A gearbox full of mineral oil is closed by an iron cover, and this part seals the joint. Positions are (across, up) in mm from the main shaft axis.
- Both faces: R117 arch on top, straight sides to 150 below the axis, then tapering to ±58 at 200 below, with R16 corners. The land is 12 wide, widened to R10 round every hole.
- M8 screws: ±41.3, 99.8; ±99.8, 41.3; ±108, -60; ±90, -161; ±54, -189.
- 8 mm dowels: ±107, -32.
- M8 jacking screws, which pass through and push on the housing: ±107, -4.
- The clamped joint is 0.5 thick, and gear and bearing positions depend on it.
- It is hung on the dowels during assembly.
- 300 a year, in small lots.

The clamped thickness sets where the cover's bearing ends up, so a soft, thick rubber is out. Vulcanised fibre stands oil and gives little: I cut it from 0.6 mm sheet, and the screws bring it to 0.5 mm.

It follows the land all round, so nothing hangs into the gear room. All fourteen holes are 9 mm. That clears the M8 screws and lets the sheet drop over the 8 mm dowels, and at the jacking screws it lets them reach the iron without tearing the gasket. The narrowest web, between a screw hole and the outer edge, is still 4.5 mm.

Laser cutting needs no die, which suits small lots.

The part in FreeCAD (millimetres):

```python
"""Cover gasket."""

from math import cos, hypot, radians, sin, tan

import FreeCAD as App
import Part
from FreeCAD import Vector


def polar(r, angle):
    return r * cos(radians(angle)), r * sin(radians(angle))


def mirrored(points):
    """The points of one side, then those of the other, in order round the outline."""
    return points + [(-u, *rest) for u, *rest in reversed(points)]


CAST_R = 4
BODY_R = 117
LAND = 12
OUTLINE = [(BODY_R, -150), (58, -200)]  # lower corners of the cover joint
COVER_SCREWS = mirrored([polar(108, 67.5), polar(108, 22.5), (108, -60), (90, -161), (54, -189)])
COVER_DOWELS, COVER_JACKS = mirrored([(107, -32)]), mirrored([(107, -4)])
SCREW_HOLE = 9
EYE_R = 10
GASKET_T = 0.6

HOLES = COVER_SCREWS + COVER_DOWELS + COVER_JACKS


def joint_outline(inset=0):
    """Face of the cover joint, with its edge moved inwards by inset."""
    points = [Vector(x, y, 0) for x, y in mirrored([(BODY_R, 0), *OUTLINE])]
    corner_r = LAND + CAST_R
    r = corner_r - inset
    first = Vector(BODY_R - inset, 0, 0)
    last = Vector(inset - BODY_R, 0, 0)
    edges = []
    start = first
    for before, corner, after in zip(points, points[1:], points[2:]):
        u = (before - corner).normalize()
        v = (after - corner).normalize()
        half = u.getAngle(v) / 2
        inward = (u + v).normalize()
        centre = corner + inward * (corner_r / sin(half))
        to_start = (corner + u * (corner_r / tan(half)) - centre).normalize()
        to_end = (corner + v * (corner_r / tan(half)) - centre).normalize()
        arc_start = centre + to_start * r
        arc_end = centre + to_end * r
        edges.append(Part.LineSegment(start, arc_start).toShape())
        edges.append(Part.Arc(arc_start, centre - inward * r, arc_end).toShape())
        start = arc_end
    edges.append(Part.LineSegment(start, last).toShape())
    edges.append(Part.Arc(last, Vector(0, BODY_R - inset, 0), first).toShape())
    return Part.Face(Part.Wire(edges))


def joint_opening():
    opening = joint_outline(LAND).extrude(Vector(0, 0, GASKET_T))
    eyes = []
    for x, y in HOLES:
        eye = Part.makeCylinder(EYE_R, GASKET_T, Vector(x, y, 0))
        if x < 0:  # keep the seam on the outer side, clear of the opening
            eye.rotate(Vector(x, y, 0), Vector(0, 0, 1), 180)
        eyes.append(eye)
    opening = opening.cut(eyes)
    # upright edges where the eyes meet the inner edge of the land
    corners = [
        e for e in opening.Edges
        if e.BoundBox.ZLength > GASKET_T / 2
        and any(abs(hypot(e.CenterOfMass.x - x, e.CenterOfMass.y - y) - EYE_R) < 0.01 for x, y in HOLES)
    ]
    return opening.makeFillet(CAST_R, corners)


gasket = joint_outline().extrude(Vector(0, 0, GASKET_T))
gasket = gasket.cut(joint_opening())
gasket = gasket.cut([Part.makeCylinder(SCREW_HOLE / 2, GASKET_T, Vector(x, y, 0)) for x, y in HOLES])

result = gasket
Part.show(result)
```
